- Fixed housing of a bench robot; it carries the whole arm. 1,500 a year, indoors.
- Datum: turning axis and underside (z = 0); y points to the rear, angles from +x.
- Gear unit: seat at z = 128, Ø112 flange, Ø56 spigot downward, twelve M5 on Ø100.
- Turning column, Ø178: starts at z = 162.5. Its drive presses it against a 12 mm pin at (0, 72) with 1.7 kN at z = 170; an overrun at full speed strikes with 7 kN and bends the pin. For zeroing, a 3 mm gauge pin drops through the column into a reamed hole of the base at radius 70, 145°, which opens at z = 161.5.
- Motor plate: against z = 104, four M4 at (46.8 ± 14, ±38).
- Foot: four screws on Ø160, M8 at 45° and 145°, M6 at 225° and 315°; 5 mm dowels at (−82, 0) and (0, 82).
- Connector plate, 110 × 100: upright at y = 132, centred at z = 58, M4 on 96 × 86.
- Fitters reach the electronics from the −x side, behind a 2 mm panel that lies flush.
- Load: 120 N m about the axis, and as much tilting.

The base has to join a gear seat high up to a foot below and leave room for motor and electronics between them. A closed pot with a deck does this. At 1,500 a year I cast it in A356 in a gravity die; sand cores form the rooms above and below the deck.

- The drum is Ø178, like the column, with 6 mm walls. The deck is 8 mm thick under the gear unit.
- Torque is no problem for the ring screws: 120 / 0.05 / 12 = 200 N each.
- The pin sits 25 mm deep in a boss that rises to z = 147, which shortens its free length.
- Four posts hang from the deck for the motor plate. Ribs run down to the foot screws.
- The −x side has a 64° wide opening in a 2 mm recess for the panel.
- The underside is milled first, as the datum for the gear seat. Machined faces carry 2 mm of stock.

CAD program (CadQuery, mm):

```python
"""Base. Here z = 0 is the bench, 20 below the base's underside: each z is 20 more than in the brief."""

import math
import cadquery as cq

STOCK = 2  # on cast faces that are machined
FOOT_H = 20
BASE_R, BASE_TOP, BASE_WALL = 89, 181.5, 6
BASE_RIBS, BASE_RIB_T, BASE_BOSS_TOP, RIB_ANGLES, BASE_DOWELS = 160, 5, 44, (45, 145, 225, 315), [(-82, 0), (0, 82)]
DECK_LOW, DECK_TOP, DECK_HOLES = 140, 148, [(-28, -63), (-28, 63), (70, 0)]  # carries the A1 reducer
PANEL_MIDDLE, PANEL_ANGLE, PANEL_LOW, PANEL_TOP, PANEL_T, PANEL_EDGE = 185, 51, 46, 181, 2, 11
BOX_W = 110
BOX_H = 100
BOX_Y = 132
BOX_Z = 78
BOX_SCREWS = (96, 86)
GEAR_D, GEAR_LENGTH, GEAR_RING, GEAR_RING_M = 112, 41, 100, 5
COVER_FLANGE, COVER_BOSS = 6, 56
PIN_PRESS = 0.03
PIN_PLAY = 0.03
SMALL, LARGE, BELT, MOTOR_Z = 20, 30, 220, 75
BELT_PITCH = 5
PITCH_LINE = 0.57
PLATE_EARS = (28, 76)
PLATE_T = 4
A1_STOP = (72, 90)
A1_PIN = 12
A1_PIN_SEAT = 25
A1_PIN_BOSS = 167
GAUGE_D = 3
A1_GAUGE = (70, 145)
PITCH = {4: 0.7, 5: 0.8, 6: 1, 8: 1.25}
LEAD_IN = 0.4
LIP_M = 6


def polar(radius, angle):
    return radius * math.cos(math.radians(angle)), radius * math.sin(math.radians(angle))


def spots(flat, z):
    """Points of a flat pattern, at height z."""
    return [(x, y, z) for x, y in flat]


def corners(width, height, about=(0, 0)):
    return [(about[0] + i * width / 2, about[1] + k * height / 2) for i, k in ((-1, -1), (1, -1), (1, 1), (-1, 1))]


def pulley_d(teeth):
    return round(teeth * BELT_PITCH / math.pi - 2 * PITCH_LINE, 2)


def centres(small, large, belt):
    """The distance of a stage's pulleys, from its belt's length."""
    free = belt - BELT_PITCH * (small + large) / 2
    return round((free + math.sqrt(free ** 2 - 2 * (pulley_d(large) - pulley_d(small)) ** 2)) / 4, 2)


def rod(d, z0, z1, at=((0, 0),)):
    """Cylinders along Z."""
    return cq.Workplane("XY", origin=(0, 0, z0)).pushPoints(list(at)).circle(d / 2).extrude(z1 - z0)


def slab(width, height, z0, z1, about=(0, 0)):
    """A rectangle drawn from z0 to z1."""
    return cq.Workplane("XY", origin=(0, 0, z0)).moveTo(*about).rect(width, height).extrude(z1 - z0)


def tap(m, depth, points, out):
    """Threaded holes with their drill points, which open towards out."""
    r = m / 2
    core = r - PITCH[m] / 2
    drilled = depth + 4 * (r - core)
    section = [(0, 0.01), (r, 0.01), (r, -depth), (core, -depth), (core, -drilled), (0, -drilled - 0.6 * core)]
    tool = cq.Workplane("XZ").polyline(section).close().revolve(360, (0, 0, 0), (0, 1, 0)).val()
    x_dir = cq.Vector(1, 0, 0) if abs(out.z) > 0.99 else cq.Vector(0, 0, 1)
    return cq.Workplane("XY").newObject(
        [tool.moved(cq.Plane(origin=at, xDir=x_dir, normal=out).location) for at in points]
    )


def sector(radius, half_angle, z0, z1):
    """The part of the base's left side that lies outside a radius."""
    return (
        cq.Workplane("XZ")
        .polyline([(radius, z0), (BASE_R + 12, z0), (BASE_R + 12, z1), (radius, z1)])
        .close()
        .revolve(2 * half_angle, (0, 0, 0), (0, 1, 0))
        .rotate((0, 0, 0), (0, 0, 1), PANEL_MIDDLE - half_angle)
    )


X, Y, Z = cq.Vector(1, 0, 0), cq.Vector(0, 1, 0), cq.Vector(0, 0, 1)
DOWN = cq.Vector(0, 0, -1)
A1_OUTPUT = DECK_TOP + COVER_FLANGE + GEAR_LENGTH
EAR_SPOTS = corners(*PLATE_EARS, (centres(SMALL, LARGE, BELT), 0))
EAR_Z = A1_OUTPUT - MOTOR_Z + PLATE_T
PANEL_SCREWS = [
    (cq.Vector(*polar(BASE_R, a), z), cq.Vector(*polar(1, a), 0))
    for a in RIB_ANGLES[1:3]
    for z in (PANEL_LOW + PANEL_EDGE, PANEL_TOP - PANEL_EDGE)
]
RIB_SPOTS = [polar(BASE_RIBS / 2, a) for a in RIB_ANGLES]
SOLE_SCREWS = RIB_SPOTS[:2]
LIP_SCREWS = RIB_SPOTS[2:]
RING_SPOTS = [polar(GEAR_RING / 2, a) for a in range(0, 360, 30)]
PIN = polar(*A1_STOP)

low, top = FOOT_H - STOCK, BASE_TOP + STOCK

# skin: the round housing and the drafted connector box
box_depth = 90
box_draft = box_depth * math.tan(math.radians(1.5))
box_front = cq.Sketch().rect(BOX_W, BOX_H).vertices().fillet(8)
box_back = cq.Sketch().rect(BOX_W + 2 * box_draft, BOX_H + 2 * box_draft).vertices().fillet(8 + box_draft)
box = (
    cq.Workplane("XZ", origin=(0, BOX_Y + STOCK, BOX_Z))
    .placeSketch(box_front, box_back.moved(cq.Location(cq.Vector(0, 0, box_depth))))
    .loft()
)
skin = rod(2 * BASE_R, low, top).union(box)

# cores
inside = 2 * (BASE_R - BASE_WALL)
box_core = (
    cq.Workplane("XZ", origin=(0, BOX_Y + STOCK, BOX_Z))
    .rect(BOX_W - 12, BOX_H - 12)
    .extrude(80 + STOCK)
    .edges("|Y")
    .fillet(18)
)
# behind the plate's screws the box's corners are hollow
box_hollow = (
    cq.Workplane("XZ", origin=(0, BOX_Y - 16, BOX_Z))
    .rect(BOX_W - 10, BOX_H - 10)
    .extrude(72 - 16)
    .edges("|Y")
    .fillet(5)
)
core = (
    rod(inside, low, DECK_LOW)
    .union(rod(inside, DECK_TOP - 1, top))
    .union(box_core)
    .union(box_hollow)
    .cut(rod(GEAR_D + 5, DECK_LOW, DECK_TOP + STOCK))  # reducer pad
)
rib = slab(16, BASE_RIB_T, low, top, (BASE_RIBS / 2, 0)).edges("|Z").fillet(2)
for angle in RIB_ANGLES:
    core = core.cut(rib.rotate((0, 0, 0), (0, 0, 1), angle))
core = core.cut(rod(17, low, BASE_BOSS_TOP, RIB_SPOTS)).cut(rod(12, low, 36, BASE_DOWELS))
for at, out in PANEL_SCREWS:
    core = core.cut(cq.Workplane(obj=cq.Solid.makeCylinder(11 / 2, 15, at - out * 15, out)))
# stop pin boss
core = core.cut(
    slab(2 * A1_PIN, 3 * A1_PIN, DECK_LOW - 6, A1_PIN_BOSS, (PIN[0], PIN[1] + A1_PIN / 2)).edges("|Z").fillet(10)
)
for by in (0, 4):  # boss of the gauge hole
    core = core.cut(rod(12, DECK_LOW, top, [polar(A1_GAUGE[0] + by, A1_GAUGE[1])]))
post_low = EAR_Z - STOCK
post_h = DECK_LOW - post_low
for x, y in EAR_SPOTS:
    post = cq.Solid.makeCone(6, 6 + post_h * math.tan(math.radians(3)), post_h, cq.Vector(x, y, post_low), Z)
    core = core.cut(cq.Workplane(obj=post))
core = (
    core.union(rod(COVER_BOSS - 2 * STOCK, DECK_LOW - 1, DECK_TOP + 3))
    .union(sector(BASE_R - 12, PANEL_ANGLE - 19, PANEL_LOW + 8, DECK_LOW - 3))  # service opening
    .union(sector(BASE_R - PANEL_T, PANEL_ANGLE + 0.6, PANEL_LOW - 1, top))  # the panel lies flush
)

housing = skin.cut(core, clean=False)

# machined faces: underside, rim, connector face, A1 motor posts, A1 reducer face
face = 2 * BASE_R + 2
housing = (
    housing.cut(slab(face, face, FOOT_H - STOCK - 4, FOOT_H))
    .cut(slab(face, face, BASE_TOP, BASE_TOP + STOCK + 4))
    .cut(cq.Workplane("XZ", origin=(0, BOX_Y, BOX_Z)).rect(BOX_W + 4, BOX_H + 4).extrude(-STOCK - 4))
)
for spot in EAR_SPOTS:
    housing = housing.cut(rod(16, EAR_Z - 3, EAR_Z, [spot]))
housing = housing.cut(rod(GEAR_D + 7, DECK_TOP, DECK_TOP + 3))

# A1 reducer pilot
r = COVER_BOSS / 2
pilot = (
    cq.Workplane("XZ")
    .polyline([
        (0, DECK_TOP + 1), (r + LEAD_IN, DECK_TOP + 1), (r + LEAD_IN, DECK_TOP),
        (r, DECK_TOP - LEAD_IN), (r, DECK_TOP - 9), (0, DECK_TOP - 9),
    ])
    .close()
    .revolve(360, (0, 0, 0), (0, 1, 0))
)
housing = housing.cut(pilot)

# clamping and drain holes, foot dowels, A1 gauge hole, A1 stop pin
housing = (
    housing.cut(rod(6.6, DECK_TOP - 9, DECK_TOP + 0.01, DECK_HOLES))
    .cut(rod(5 + PIN_PLAY, FOOT_H - 0.01, FOOT_H + 9, BASE_DOWELS))
    .cut(rod(GAUGE_D, BASE_TOP - 6, BASE_TOP + 0.01, [polar(*A1_GAUGE)]))
    .cut(rod(A1_PIN - PIN_PRESS, A1_PIN_BOSS - A1_PIN_SEAT, A1_PIN_BOSS + 0.01, [PIN]))
)

# screws of the A1 motor plate, foot, lip, A1 ring, connector plate and panel
housing = (
    housing.cut(tap(4, 10, spots(EAR_SPOTS, EAR_Z), DOWN))
    .cut(tap(8, 17, spots(SOLE_SCREWS, FOOT_H), DOWN))
    .cut(tap(LIP_M, 13, spots(LIP_SCREWS, FOOT_H), DOWN))
    .cut(tap(GEAR_RING_M, 10, spots(RING_SPOTS, DECK_TOP), Z))
    .cut(tap(4, 9, [(x, BOX_Y, z) for x, z in corners(*BOX_SCREWS, (0, BOX_Z))], Y))
)
for at, out in PANEL_SCREWS:
    housing = housing.cut(tap(4, 8, [at - out * PANEL_T], out))

result = housing
```
